Service doors on an industrial truck are steel sheet, 3 mm thick, and hang on lift-off hinges. Each needs something to grip on its flat outer face, both for swinging it open and for lifting it off, sometimes with gloves on. One hand may pull with 200 N. The side bumpers stand about 90 mm outside the door's face, and the grip must stay well within them. The truck works indoors, and each has two doors, which makes 600 a year.

A mushroom-shaped knob can be pulled and lifted from any side, and it is one short turning job from S235 bar. The same steel as the door lets it be welded straight on, so the sheet needs no hole and no nut behind it.

The head is 34 mm across and 12 mm thick. The stem is 18 mm across and holds the head 14 mm off the door, so fingertips fit behind an 8 mm rim. A 3 mm chamfer in front and a 1 mm one behind take the edges off for the hand. The whole knob stands out 26 mm, far inside the bumpers.

Pulled sideways at the head with 200 N, about 20 mm from the door, the stem sees 4 N m, or 7 MPa. Its diameter is there for the weld's length on thin sheet, not for the stem's strength.

The part in OpenSCAD (millimetres):

```openscad
// Door knob.

$fn = 96;

neck_d = 18;
neck_h = 14;
knob_d = 34;
height = 26;
back_chamfer = 1;
front_chamfer = 3;

// Half a section about Z
rotate_extrude()
    polygon([
        [0, 0],
        [neck_d / 2, 0],
        [neck_d / 2, neck_h],
        [knob_d / 2 - back_chamfer, neck_h],
        [knob_d / 2, neck_h + back_chamfer],
        [knob_d / 2, height - front_chamfer],
        [knob_d / 2 - front_chamfer, height],
        [0, height]
    ]);
```
